This cover closes the front of an indoor 250 A circuit breaker. Electricians take it off to add accessories. Measure x from the centre, heights from the lower edge and depths from the panel.

It covers heights 48 to 160 and a width of 105 mm, on a deck at depth 78. Its shoulder must lie at depth 82.5. Below height 48 comes the trip unit's cover, which laps over a toe at each lower corner of this one, at x ±48 to ±51.7 and down to height 44.4. Front operators need M3 inserts, 4 mm long, at (±7.4, 123.5) on the shoulder and at (31, 99) and (−30.5, 58.2) at depth 91.

A fixed drum, 40.6 mm wide with radius 34.8 about height 75.5, depth 56.5, comes through, and the handle's skirt, 19 mm wide, swings over it at radius 37.5. A separate surround clips in round both at heights 55.3 and 94.9.

The deck offers ledges at x ±38, height 50, depth 71, bores for 4.2 mm tapping screws at (±45.8, 148) and a 2 mm seal hole at (−25.9, 153.3). Keys reach terminal screws at x 0 and ±35, and panel screws at ±17.5, all at height 149.5. Accessory wires leave sideways between heights 85 and 102. We need 60,000 a year.

The cover has to come off and go back on, so one edge hooks and the other is screwed. I injection mould it in flame-retardant polycarbonate, which bends enough for catches. At 60,000 a year the mould pays, even with a slide for the barbs.

Two 8 mm wide catches at the lower edge carry 0.5 mm barbs. Their holding faces slope at about 40°, so they let go when the cover is pulled, once the trip unit's cover is off the toes. Two screws in 8.5 mm counterbores hold the top.

Most walls are 2 mm. That is too thin for the inserts, so 8 mm bosses behind the face give holes 4.4 mm deep with 2 mm of plastic round them.

The panel rises to depth 91 for the operators. Its opening is 42.2 mm wide, which clears the drum by 0.8 mm a side, and the lower wall is cut away where the drum would meet it. Slits divide the side skirts into tabs that are snipped off at the root for wires, as 1.8 mm of polycarbonate bends rather than snaps. The panel has a grid of shallow dimples.

CAD program (build123d, mm):

```python
"""Front cover, lying on its back: X across, Y height from the breaker's lower edge, Z depth from the mounting panel."""

from contextlib import contextmanager
from build123d import *

WIDTH, HEIGHT, DEPTH, PITCH = 105, 160, 82.5, 35
WALL, DRAFT, SHUT_OFF, FIT = 2, 0.5, 3, 0.1
HALF, SIDES, CUT = WIDTH / 2, (-1, 1), Mode.SUBTRACT
POLES, GAPS = (-PITCH, 0, PITCH), (-PITCH / 2, PITCH / 2)
BAY_Y = 48
STRIP_Y = 143
SHOULDER_Y = 155.5
SKIRT_Z, DECK_Z, STRIP_Z, PANEL_Z = 73.3, 78, 80.5, 91
STRIP_X = 51.2
POLE_X = 14.7
BEAD = 2.4
MOUNT_Y, MOUNT_WELL = (10.5, 149.5), 7.8  # four M4 panel screws on 35 x 139
LOWER_MOUNTS, UPPER_MOUNTS = [[(x, y) for x in GAPS] for y in MOUNT_Y]
COVER_SCREW = (45.8, 148)
SCREW_SEAT_Z = 77.4
SEAL_HOLE = (-25.9, 153.3)
ACCESS = (9.2, 7.8)  # oval way for the terminal key
PANEL_X, PANEL_Y, GRID_Y, GRID_PITCH, GRID_CELL, GRID_DEEP, GRID_COUNT = 50.3, 105, 75.8, 1.6, 1.15, 0.3, (59, 33)
PLAIN_FIELDS, KNOCK_OUTS = [(-38.5, -30, 88.6, 96), (29, 42, 60, 90)], (85, 93.5, 102)
INSERT_D, INSERT_HOLE = 4, 4.4
INSERTS = [(-7.4, 123.5, DEPTH), (7.4, 123.5, DEPTH), (31, 99, PANEL_Z), (-30.5, 58.2, PANEL_Z)]  # M3
SURROUND_X = 22.5
SURROUND_Y = (54.2, 96)
SURROUND_WALL = 1.4
CLIP_Y = (55.3, 94.9)
CATCH_X = 38
CATCH_Z = 71
CATCH_RAMP = 0.5
YOKE_PIVOT = Vector(75.5, 56.5)
HUMP_X = (18.7, 20.3)
SKIRT_R = (36.4, 37.5)
SKIRT_X = 9.5


@contextmanager
def extruded(start, end, mode=Mode.ADD, plane=Plane.XY, taper=0):
    """Extrudes the sketch that is drawn inside it from one level over the plane to another."""
    with BuildSketch(mode=Mode.PRIVATE) as sketch:
        yield sketch
    solids = extrude(sketch.sketch, abs(end - start), dir=(0, 0, 1), mode=Mode.PRIVATE).solids()
    if taper:
        solids = [s.draft(s.faces().filter_by(Plane.XY, reverse=True), Plane.XY, taper) for s in solids]
    add([plane.offset(start).location * (s if end > start else s.mirror(Plane.XY)) for s in solids], mode=mode)


def drafted(start, end, mode=Mode.ADD, plane=Plane.XY):
    """A moulded boss or pocket, which narrows towards its end."""
    return extruded(start, end, mode, plane, DRAFT)


def rect(x0, x1, y0, y1, r=0, mode=Mode.ADD):
    with Locations(((x0 + x1) / 2, (y0 + y1) / 2)):
        size = abs(x1 - x0), abs(y1 - y0)
        RectangleRounded(*size, r, mode=mode) if r else Rectangle(*size, mode=mode)


def bands(centres, half, y0, y1, r=0, mode=Mode.ADD):
    for x in centres:
        rect(x - half, x + half, y0, y1, r, mode)


def discs(d, *centres, mode=Mode.ADD):
    with Locations(*centres):
        Circle(d / 2, mode=mode)


def outline(*points, r=0, mode=Mode.ADD):
    with BuildSketch(mode=Mode.PRIVATE) as shape:
        Polygon(*points, align=None)
        if r:
            fillet(shape.vertices(), r)
    add(shape.sketch, mode=mode)


def both(x):
    return -x, x


def pair(x, y):
    return (-x, y), (x, y)


def skirt_profile(top):
    outline((78, DECK_Z), (81.2, SKIRT_Z), (top, SKIRT_Z), (top + 3.4, DECK_Z))


def grid_cells():
    """Middles of the panel's square dimples; the surround, two plain fields and the inserts stay free."""
    plain = [(*both(SURROUND_X), *SURROUND_Y), *PLAIN_FIELDS]
    plain += [(x - 2.3, x + 2.3, y - 2.3, y + 2.3) for x, y, _ in INSERTS]
    cells = [place.position + (0, GRID_Y) for place in GridLocations(GRID_PITCH, GRID_PITCH, *GRID_COUNT).local_locations]
    edge = GRID_CELL / 2
    return [c for c in cells if not any(x0 - edge < c.X < x1 + edge and y0 - edge < c.Y < y1 + edge for x0, x1, y0, y1 in plain)]


def drum_room(mode=Mode.ADD):
    with extruded(DECK_Z, DEPTH + 0.3, mode, taper=SHUT_OFF):
        rect(*both(HUMP_X[1] + 0.5), BAY_Y - 1, BAY_Y + 4)


with BuildPart() as cover:
    with drafted(DECK_Z, SKIRT_Z):  # side skirts
        bands(both(HALF - 0.9), 0.9, BAY_Y, STRIP_Y)
    with extruded(*both(WIDTH), Mode.INTERSECT, Plane.YZ):
        skirt_profile(108.6)
    with drafted(SKIRT_Z, DECK_Z, CUT):
        for y in KNOCK_OUTS:
            rect(*both(WIDTH), y - 0.4, y + 0.4)
    with drafted(DECK_Z, STRIP_Z):
        rect(*both(STRIP_X), STRIP_Y - 1, SHOULDER_Y)
        bands(POLES, POLE_X, STRIP_Y, HEIGHT)
        bands(both(48), 2.8, HEIGHT - BEAD, HEIGHT, r=1)
    with extruded(*both(HALF), Mode.INTERSECT, Plane.YZ):  # rounded top edge
        rect(0, HEIGHT, 60, STRIP_Z, r=2.4)
    with drafted(DECK_Z, DEPTH):
        rect(*both(HALF), BAY_Y, STRIP_Y, r=1)
    fillet(cover.edges().group_by(Axis.Z)[-1], 0.6)
    with extruded(DEPTH - 0.7, PANEL_Z, taper=3):
        rect(*both(PANEL_X), BAY_Y + FIT, PANEL_Y, r=1.6)
    fillet(cover.edges().group_by(Axis.Z)[-1], 0.6)
    with drafted(DECK_Z, DEPTH - WALL, CUT):
        rect(*both(HALF - WALL), BAY_Y + WALL, STRIP_Y - WALL, r=1)
    with extruded(DEPTH - WALL, PANEL_Z - WALL, CUT, taper=3):
        rect(*both(PANEL_X - WALL), BAY_Y + WALL + FIT, PANEL_Y - WALL, r=1)
    drum_room(CUT)
    for s in SIDES:
        with extruded(s * (HALF - 4.5), s * (HALF - 0.8), plane=Plane.YZ):  # toe that tucks under the trip unit's cover
            outline((BAY_Y + 1, DECK_Z), (45.6, DECK_Z), (44.4, 79.6), (44.6, 81.8), (46.6, 81.8), (46.9, 80), (BAY_Y + 1, 80), r=0.6)
        with extruded(s * CATCH_X - 4, s * CATCH_X + 4, plane=Plane.YZ), Locations((BAY_Y + WALL, CATCH_Z)):  # catch
            outline((0.1, 0), (-0.5, -CATCH_RAMP), (-0.5, -1), (0.4, -2.8), (1.2, -2.8), (1.6, 19), (-0.5, 19), (-0.5, 7.2), (0, 7.2))
    with drafted(DECK_Z, SKIRT_Z):
        discs(10.6, *pair(*COVER_SCREW))
    with drafted(STRIP_Z, SKIRT_Z, CUT):
        with Locations(*[(x, MOUNT_Y[1]) for x in POLES]):
            SlotOverall(*ACCESS, rotation=90)
        discs(MOUNT_WELL, *UPPER_MOUNTS)
        discs(3.3, SEAL_HOLE)
        discs(4.7, *pair(*COVER_SCREW))
    with drafted(STRIP_Z, SCREW_SEAT_Z, CUT):
        discs(8.5, *pair(*COVER_SCREW))
    with extruded(PANEL_Z - WALL, PANEL_Z, CUT):
        rect(*both(SURROUND_X - SURROUND_WALL), *CLIP_Y)
    with extruded(*both(SKIRT_X + 0.5), CUT, Plane.YZ):  # path of the handle's skirt, which the opening already clears
        discs(2 * SKIRT_R[1] + 0.6, YOKE_PIVOT)
        rect(0, HEIGHT, 0, PANEL_Z - WALL, mode=CUT)
    for x, y, z in INSERTS:
        with drafted(z - WALL, z - INSERT_HOLE):
            discs(2 * INSERT_D, (x, y))
        with extruded(z, z - INSERT_HOLE, CUT):
            discs(INSERT_D, (x, y))
    with Locations(*[cell + (0, 0, PANEL_Z) for cell in grid_cells()]):
        Box(GRID_CELL, GRID_CELL, 2 * GRID_DEEP, mode=CUT)

result = cover.part
```
